Inner cover over a floor robot's brush head and bin. Datum: floor under the body's centre; x rearward, y right, z up.

- The head hinges on 4 mm pins in open saddles, tops at z 19.2, at x −41, y ±44. Keep them down. Each pin's arm, 4.2 mm wide, swings in the middle of its saddle and reaches z 20.6 at x −35. Swung up 6 degrees, its gear case reaches z 66.7 and must stop there.
- Bosses for 2.9 mm screws: (−42, ±24) at z 19.2; (64, −71.5), (100, −71.5), (82, 95.5), (104, 95.5) at z 57.
- Wheel housings: beyond y ±95, up to z 57.8 as far out as y ±100.
- The bin slides out rearward, top at z 56.2. Its sprung catch, 13 by 26 mm at x 68.5, y 0, rises to z 59.5 and must hold 30 N. The finger pressing it follows for 30 mm.
- Contact springs: seats at (78, −39) and (78, −25), z 63.6; they touch the bin at x 95.
- Bin switch: 12.8 by 5.8 by 6.5 mm at (70, 42). Its lever's tip hangs 3.5 mm below it, and the bin must press it up by 1.9 mm.
- A motor plug passes through, needing 10 mm.
- Cables: above z 72.

60,000 yearly.

One ABS moulding can cap the pivots, stop the head and lock the bin, which saves separate brackets.

Over the head it forms a hood with its ceiling at z 66.7, where the gear case stops. The front wall runs down to a 2.5 mm foot that closes the pivot saddles, notched for the swinging arms. The sides are cut away round the wheel housings.

Behind the hood, a 2.5 mm roof lies 0.8 mm above the bin. The catch rises into a 13.5 by 26.5 mm hole. An 18.5 mm slot runs rearward from it for the finger, and leaves a shoulder on each side. Their flats are 1.75 mm wide, so 30 N gives 30 / (2 × 1.75 × 2.5) = 3.4 MPa.

Posts carry the contact springs, which reach down through two slots. The switch enters its pocket from below. Crossed ribs 2 mm high stiffen the hood, and ribs 3 mm high the roof; all stay below the cables.

CAD program (CadQuery, mm):

```python
"""Deck."""

from math import cos, radians, sin, tan
import cadquery as cq

DRAFT = 0.6
CLEAR = 3.2
SMALL_PILOT = 1.75
SMALL_BOSS = 4.6
CORNER_R = 1.1
SHUT_OFF = 4
SIDES = (-1, 1)  # left, right
WHEEL_D = 65
AXLE_Z = WHEEL_D / 2
ARM_Y = 98.5
BARREL_R = 23.1
LEVER_PRESSED = 1.4
HEAD_MOTOR = (-9, 49)
HEAD_BARREL = 14.5
HEAD_PIVOT = (-41, 17)
HEAD_ARM_Y = 44
HEAD_FLOAT = 6
BAY_X0 = -36
HEAD_REACH = (HEAD_MOTOR[0] - HEAD_PIVOT[0], HEAD_MOTOR[1] - HEAD_PIVOT[1])
DECK_TOP = HEAD_PIVOT[1] + HEAD_REACH[0] * sin(radians(HEAD_FLOAT)) + HEAD_REACH[1] * cos(radians(HEAD_FLOAT)) + HEAD_BARREL
DECK_T, DECK_Z, DECK_END, DECK_FOOT_Z, DECK_NOTCH_Z = 2.5, 57, 116, 19.2, 22.6
DECK_FRONT_SCREWS = [(-42, s * 24) for s in SIDES]
DECK_YS, DECK_REAR_SCREWS = (-76, 100), [(64, -71.5), (100, -71.5), (82, 95.5), (104, 95.5)]
DECK_LEAD_AT, DECK_LEAD_D = (-26, 22), 10  # the roller motor's JST XH plug passes here
BIN_SWITCH = (70, 42)
BIN_X = 55
BIN_Z1 = 53.7
BIN_YS = (-62.4, 86.4)
BIN_COVER_T = 2.5
SNOUT_Y = -BIN_YS[0]
CATCH_X = 68.5
CATCH_L = 13
CATCH_W = 26
FINGER_W = 18.5
FINGER_PUSH = 30
CONTACT_X = 95
CONTACT_Y = -32
CONTACT_PITCH = 14
CONTACT_YS = [CONTACT_Y + s * CONTACT_PITCH / 2 for s in SIDES]


def block(x0, x1, y0, y1, z0, z1, draft=DRAFT):
    """A block that narrows by the draft on its way up from z0 to z1."""
    return (
        cq.Workplane("XY", origin=((x0 + x1) / 2, (y0 + y1) / 2, z0))
        .rect(x1 - x0, y1 - y0)
        .extrude(z1 - z0, taper=draft)
    )


def brick(x0, x1, y0, y1, z0, z1):
    return block(x0, x1, y0, y1, z0, z1, 0)


def pins(points, z0, z1, d):
    return cq.Workplane("XY", origin=(0, 0, z0)).pushPoints(points).circle(d / 2).extrude(z1 - z0)


SWITCH_L = 12.8
SWITCH_W = 5.8
SWITCH_H = 6.5
ROOF_Z = AXLE_Z + BARREL_R  # ceiling inside the wheel housings
ROOF_TOP = ROOF_Z + 2.2
LEAF_X = CONTACT_X - 17
LEAF_Z = DECK_Z + 6.6
BIN_TOP = BIN_Z1 + BIN_COVER_T
BIN_SWITCH_Z = BIN_TOP + LEVER_PRESSED + 0.2


def switch_room(grow, z0, z1):
    (x, y), l, w = BIN_SWITCH, SWITCH_L / 2 + grow, SWITCH_W / 2 + grow
    return block(x - l, x + l, y - w, y + w, z0, z1)


def deck_notch():
    """The room of the right wheel housing. The front wall's end leans beside it."""
    y, z = 92, 15
    return (
        cq.Workplane("YZ", origin=(-70, 0, 0))
        .polyline([(y - (ROOF_TOP - z) * tan(radians(SHUT_OFF)), z), (130, z), (130, ROOF_TOP), (y, ROOF_TOP)])
        .close()
        .extrude(140)
    )


top, roof, (left, right) = DECK_TOP + DECK_T, DECK_Z + DECK_T, DECK_YS
x0, y = BAY_X0 - 1.7, ARM_Y - 0.3

shell = block(x0, BIN_X + 0.36, -y - 0.3, y + 0.3, DECK_FOOT_Z, top).edges("not <Z").fillet(CORNER_R + DECK_T)
room = (
    block(x0 + DECK_T, BIN_X + 0.36 - DECK_T, -y + 2, y - 2, DECK_FOOT_Z - 1, DECK_TOP)
    .edges("not <Z")
    .fillet(CORNER_R)
)
notch = deck_notch()
deck = (
    shell.cut(room)
    .cut(notch)
    .cut(notch.mirror("XZ"))
    .cut(brick(0, 70, -100, 100, 15, BIN_Z1 + 0.1))
    .cut(block(0, 70, -SNOUT_Y - 0.8, SNOUT_Y + 0.8, BIN_Z1, DECK_Z))
)

# The foot that caps the head's pivots, and the roof of the bin's bay
foot = (
    brick(HEAD_PIVOT[0] - 5.2, x0 + 1, -HEAD_ARM_Y - 7, HEAD_ARM_Y + 7, DECK_FOOT_Z, DECK_FOOT_Z + DECK_T)
    .edges("|Z")
    .fillet(0.5)
)
bay_roof = (
    brick(BIN_X - 1, DECK_END, left, right, DECK_Z, roof)
    .edges("|Z and >X and >Y")
    .fillet(8)
    .edges("|Z and (<X or <Y)")
    .fillet(0.5)
)
deck = deck.union(foot).union(bay_roof)

# Inside corners where the foot and the roof meet the walls
foot_z = DECK_FOOT_Z + DECK_T
foot_corner = cq.selectors.BoxSelector((x0 - 0.3, -1, foot_z - 0.1), (x0 + 0.3, 1, foot_z + 0.1))
roof_corner = cq.selectors.BoxSelector((BIN_X - 0.8, left, roof - 0.1), (BIN_X + 0.2, 97, roof + 0.1))
deck = deck.edges(foot_corner + roof_corner).fillet(CORNER_R)

ribs = [
    block(-46, 46, -0.75, 0.75, top - 0.5, top + 2).rotate((0, 0, 0), (0, 0, 1), s * 27).translate((9, c, 0))
    for c in (-66, -22, 22, 66)
    for s in SIDES
]
ribs += [block(BIN_X - 1, DECK_END - 1, c - 0.75, c + 0.75, roof - 0.5, roof + 3) for c in (-60, -48, 22, 52, 78)]
ribs += [block(DECK_END - 3.5, DECK_END - 2, -60, 78, roof - 0.5, roof + 3)]
for rib in ribs:
    deck = deck.union(rib)

# The switch goes in from below, up to a ceiling that its terminals pass through
ceiling = BIN_SWITCH_Z + SWITCH_H
deck = deck.union(switch_room(1.7, DECK_Z + 1, ceiling + 1.4))

boss_r, boss_h = (SMALL_BOSS + 1.6) / 2, LEAF_Z - roof + 0.5
for c in CONTACT_YS:
    boss = cq.Solid.makeCone(boss_r, boss_r - boss_h * tan(radians(DRAFT)), boss_h, cq.Vector(LEAF_X, c, roof - 0.5))
    deck = deck.union(cq.Workplane(obj=boss))

cuts = [
    block(-50, x0 + 4, s * HEAD_ARM_Y - 2.5, s * HEAD_ARM_Y + 2.5, DECK_FOOT_Z - 1, DECK_NOTCH_Z) for s in SIDES
]
cuts += [pins(DECK_FRONT_SCREWS, 18, 23, CLEAR), pins(DECK_REAR_SCREWS, 56, 62, CLEAR)]
cuts += [
    switch_room(0.17, DECK_Z - 1, ceiling),
    brick(BIN_SWITCH[0] - 5.9, BIN_SWITCH[0] + 5.9, BIN_SWITCH[1] - 1, BIN_SWITCH[1] + 1, ceiling - 1, ceiling + 2),
    pins([DECK_LEAD_AT], 60, 75, DECK_LEAD_D),
]
# The catch locks behind the shoulders of its hole; the finger follows it along the slot between them
catch_l, catch_w = CATCH_L / 2 + 0.25, CATCH_W / 2 + 0.25
cuts += [
    brick(CATCH_X - catch_l, CATCH_X + catch_l, -catch_w, catch_w, 56, 60).edges("|Z").fillet(2.25),
    brick(CATCH_X - 6, CATCH_X + CATCH_L / 2 + FINGER_PUSH, -FINGER_W / 2, FINGER_W / 2, 56, 60).edges("|Z").fillet(6),
]
cuts += [brick(LEAF_X + 7, CONTACT_X + 8.5, c - 4, c + 4, 56, 60) for c in CONTACT_YS]
cuts += [pins([(LEAF_X, c) for c in CONTACT_YS], DECK_Z - 1, LEAF_Z, SMALL_PILOT)]
for cut in cuts:
    deck = deck.cut(cut)

result = deck
```
